A force-feedback glove pushes on gloved fingertips through a hinged fork. This part sits under the finger and passes the push from hinge to finger.

- Finger: round, 9.5 mm in radius, soft. Datum: its centre.
- Hinge axis: crosswise, 12.5 mm below the datum.
- Two flanged ball bearings sit on the axis: 3.175 mm outside, 1.19 mm wide, with flanges 4.34 x 0.33 mm. The flanges' outer faces are 17.4 mm apart, just inside the fork, and both bearings must be in line.
- A cable tie, 4.8 mm wide and 1.2 mm thick, goes round finger and part. It must pass between finger and hinge, and not wander.
- Load: 16 N in use, 50 N in abuse, half on each bearing.
- Length along the finger: 10 mm at most, so that the finger can bend.
- 75 a year.

Only 3 mm separate the finger from the hinge axis, and the tie has to pass through there. That makes a small hollow shape which would be awkward to mill, so the pad is sintered in nylon.

Against the finger lies a crescent, 1.4 mm thick in the middle and thinning toward its sides. Its 9.3 mm radius is slightly under the finger's, so it grips. The tie runs over the crescent's outside in a channel 5.3 mm wide, which leaves 0.25 mm at each edge.

The bearings sit in two ears, each 2 mm thick. A cheek on either side of the tie joins ear to ear, so the pad is an open box and the ears don't bend under their 25 N. Over the cheeks it is 8.4 mm long.

The ears' outer faces are 16.74 mm apart, so the bearings' flanges rest on them and reach 17.4 mm. Printed holes are not true enough for bearings, so both seats are reamed to 3.195 mm in one pass, and the bearings are bonded in. Sintered holes can be 0.3 mm out. Printed at the finished size, a large one would leave the reamer nothing to cut, and the two seats out of line. So the program draws both at 2.8 mm: from a hole that prints at 3.1 mm, the reamer still takes 0.095 mm off the diameter.

The part in FreeCAD (millimetres):

```python
"""Finger pad."""

import FreeCAD as App
import Part
from FreeCAD import Vector


class BEARING:
    flange_t = 0.33


FERRULE_D = 3
FERRULE_GAP = 0.3
BAND_W, BAND_T, BAND_GRIP = 4.8, 1.2, 0.2  # a releasable cable tie
SADDLE_W, SADDLE_T, SADDLE_END, SADDLE_PLAY = 8.4, 1.4, 2, 0.25  # the finger pad under the tie
EAR_T, EAR_D, EAR_WEB, EAR_RISE = 2, 5.3, 0.6, 3  # a cheek on each side of the tie runs from ear to ear, so no ear bends
EAR_PRINT = 2.8  # the seats' size for the print: a sintered hole can be 0.3 over, and must still leave the reamer something to cut


class FINGER_TIP:
    r = 9.5  # finger's radius
    half = 10.5  # the fork's half width


def flange_face(tip):
    return tip.half - FERRULE_D / 2 - FERRULE_GAP


def band_ring(tip, width, play=0):
    """The tie, drawn round the finger's back and over the pad."""
    inner = tip.r - BAND_GRIP + SADDLE_T / 2
    base = Vector(0, -SADDLE_T / 2, -width / 2)
    ring = Part.makeCylinder(inner + BAND_T + play, width, base)
    return ring.cut(Part.makeCylinder(inner, width, base))


def ear_face(tip):
    return flange_face(tip) - BEARING.flange_t


tip = FINGER_TIP

inner, hinge, face, channel = tip.r - BAND_GRIP, -tip.r - EAR_RISE, ear_face(tip), BAND_W / 2 + SADDLE_PLAY

# cheeks, open between the ears for the tie
pad = Part.makeBox(2 * face, tip.r, SADDLE_W, Vector(-face, hinge + EAR_WEB, -SADDLE_W / 2))
pad = pad.cut(Part.makeBox(2 * (face - EAR_T), 4 * tip.r, 2 * channel,
                           Vector(-(face - EAR_T), -2 * tip.r, -channel)))

# ears, each turned so that its seam lies inside the cheeks
ears = []
for x in (-face, face - EAR_T):
    ear = Part.makeCylinder(EAR_D / 2, EAR_T, Vector(x, hinge, 0), Vector(1, 0, 0))
    ears.append(ear.rotated(Vector(0, hinge, 0), Vector(1, 0, 0), -90))

# saddle
saddle = Part.makeCylinder(inner + SADDLE_T / 2, SADDLE_W, Vector(0, -SADDLE_T / 2, -SADDLE_W / 2))
saddle = saddle.cut(Part.makeBox(4 * inner, 2 * inner, SADDLE_W,
                                 Vector(-2 * inner, -SADDLE_END, -SADDLE_W / 2)))
pad = pad.multiFuse(ears + [saddle]).removeSplitter()

# finger, tie and bearing seats
pad = pad.cut(Part.makeCylinder(inner, SADDLE_W, Vector(0, 0, -SADDLE_W / 2)))
pad = pad.cut(band_ring(tip, 2 * channel, SADDLE_PLAY))
pad = pad.cut(Part.makeCylinder(EAR_PRINT / 2, 2 * face, Vector(-face, hinge, 0), Vector(1, 0, 0)))

result = pad.removeSplitter()
Part.show(result)
```
